Each layer of a transformer core is a three-legged sheet whose open end must be bridged, so that the flux can return. This part is the bridge.

Datum: the line on which the three leg ends lie, and the middle leg's centre line.

- Middle leg 25.4 mm wide, on the centre line. Outer legs 12.7 mm wide, centred 31.75 mm to each side.
- The middle leg carries 1.42 T peak at 60 Hz. Half its flux returns through each outer leg.
- Layers repeat every 0.52 mm, coating and burr included.
- Three 5.5 mm holes run through the whole stack and stay open: one on the centre line, 8.2 mm beyond the leg ends, and one 31.75 mm to each side, 6.35 mm beyond them.
- 5,000,000 a year.

The sheet carries alternating flux, so it is M400-50A electrical steel. A 0.5 mm thickness leaves 0.02 mm of the layer pitch for coating and burr.

Its length is 76.2 mm, out to the far edges of both outer legs, so each leg end meets steel over its full width. The flux from the middle leg splits left and right. Each side of the bridge carries half of it, so half the middle leg's width is enough: 25.4 / 2 = 12.7 mm deep, at the same 1.42 T away from the holes.

The three holes follow those of the stack. The middle one lies where the flux divides, and the outer two lie in the corners where it turns.

The outline is a plain rectangle with square corners, so it butts flat on the legs. At five million a year it is blanked and pierced in a die.

The part in build123d (millimetres):

```python
"""I lamination. The origin is the middle of the sheet; the leg ends lie on the line y = -6.35."""

from build123d import *

TONGUE = 25.4
SHEET = 0.5
LEG = TONGUE / 2  # also the yoke's and the window's width
CORE_W = 3 * TONGUE
CORE_HOLE, MIDDLE_HOLE_IN = 5.5, 4.5
YOKE_HOLES = [(-(CORE_W - LEG) / 2, 0), (0, LEG / 2 - MIDDLE_HOLE_IN), ((CORE_W - LEG) / 2, 0)]

with BuildPart() as sheet:
    with BuildSketch():
        Rectangle(CORE_W, LEG)
        with Locations(*YOKE_HOLES):
            Circle(CORE_HOLE / 2, mode=Mode.SUBTRACT)
    extrude(amount=SHEET)

result = sheet.part
```
